Background: a small baitcasting reel is wound with finger and thumb, on a grip that spins on a fixed pin at each end of the crank arm.

Requirements for the grip:
- It runs on a steel pin, 3.6 mm thick and 18.4 mm long between the arm's face and the underside of its head. The head is 4.8 mm across and 1.5 mm high, and must not touch the fingers.
- The arm's end is 7.5 mm wide, and the grip may rub on it.
- Wet fingers must not slide off outward while pushing with 50 N.
- Years of sun, rain and fresh water.
- The pin is fitted through the grip from its outer end.
- 100,000 a year, two on each reel.

Sun and water point to ASA, which weathers well, and the quantity to injection moulding.

The grip is 22 mm long, room for finger and thumb. Its outline swells to 9.1 mm near the arm, narrows to a 6.3 mm waist and swells again near the outer end, so that wet fingers settle in the waist. That shape can't be pulled out of the mould endwise, so the two halves part along the axis.

A single core pin forms the inside and leaves by the outer end. The bore therefore tapers, from 3.8 mm at the arm to 4.16 mm. It stops 18 mm up, at a recess 4 mm deep that hides the pin's head at least 2.1 mm below the end. This leaves 0.4 mm of end play. The wall is still 1.1 mm at the waist.

The gate is on the parting line at the belly, the thickest wall, and stays off the face that rubs on the arm.

The model, in CadQuery:

```python
"""Knob."""

import cadquery as cq

KNOB_L = 22
KNOB_BORE = 3.8
KNOB_MOUTH = 5.2
KNOB_SINK = 4
KNOB_BELLY_D, KNOB_BELLY_Z = 9.1, 3

sink = KNOB_L - KNOB_SINK

knob = (
    cq.Workplane("XZ")
    .moveTo(3.6, 0)
    .spline(
        [(KNOB_BELLY_D / 2, KNOB_BELLY_Z), (3.15, 12.8), (4.3, KNOB_L - 1.7)],
        tangents=[(0.6, 0.8), (0, 1), (0, 1), (0.2, 1)],
        includeCurrent=True,
    )
    .tangentArcPoint((3.3, KNOB_L), relative=False)
    .lineTo(KNOB_MOUTH / 2 + 0.1, KNOB_L)
    .lineTo(KNOB_MOUTH / 2, sink)
    .lineTo(KNOB_BORE / 2 + 0.18, sink)
    .lineTo(KNOB_BORE / 2, 0)
    .close()
    .revolve(360, (0, 0, 0), (0, 1, 0))
)

result = knob
```
